A van's box has foam-cored walls with 1 mm aluminium skins, and it carries a drone dock and a light bar on its roof; this part takes that weight from the roof beams down to the floor. Each stands against the inner skin, between the plywood floor and the underside of a roof beam 1,207 mm above it, and that beam is a hollow aluminium section 50 mm wide, 25 mm high and 3 mm thick whose end stops 0.5 mm short of the skin. In a 3 g road shock one post carries 0.6 kN, the inside of the box is dry, equipment needs the space, and 600 are used a year.

Without posts, the roof's load would pass through the bonded edges of the thin-skinned walls. A straight strut under each beam end leads it to the floor.

The roof beam's own section, 50 × 25 × 3 mm in 6063-T6, will do, so the shop saws both from one bar. The 50 mm face lies against the wall: it matches the beam's width and gives a broad bonding strip. The post then stands only 25 mm into the box.

Buckling is the case to check, in the thin direction. With pinned ends and no help from the wall, the limit is π² × 69,000 × 38,200 / 1,207² = 18 kN, thirty times the load. Plain compression is 600 N over about 400 mm², or 1.5 MPa. The section is therefore chosen for bonding and common stock, not for strength.

Both ends are cut square at 1,207 mm. There are no holes and no coat, since adhesive holds the post and the place is dry.

The model, in CadQuery:

```python
"""Wall post."""

import cadquery as cq

DECK = 620
ROOF = 1920
LEG_T = 3
PANEL = 25
HOLLOW = LEG_T + PANEL
BEARER_W = 50
BEARER_H = 25
BEARER_WALL = 3
FLOOR_T = 12
FLOOR_Z = DECK + HOLLOW + FLOOR_T


def tube(w, h, wall, z0, z1):
    """A length of rectangular hollow section."""
    plane = cq.Workplane("XY", origin=(0, 0, z0))
    outer = plane.rect(w, h).extrude(z1 - z0).edges("|Z").fillet(wall + 1)
    bore = plane.rect(w - 2 * wall, h - 2 * wall).extrude(z1 - z0).edges("|Z").fillet(1)
    return outer.cut(bore)


CEILING = ROOF - HOLLOW


def make_wall_post():
    return tube(BEARER_H, BEARER_W, BEARER_WALL, 0, CEILING - BEARER_H - FLOOR_Z)


result = make_wall_post()
```
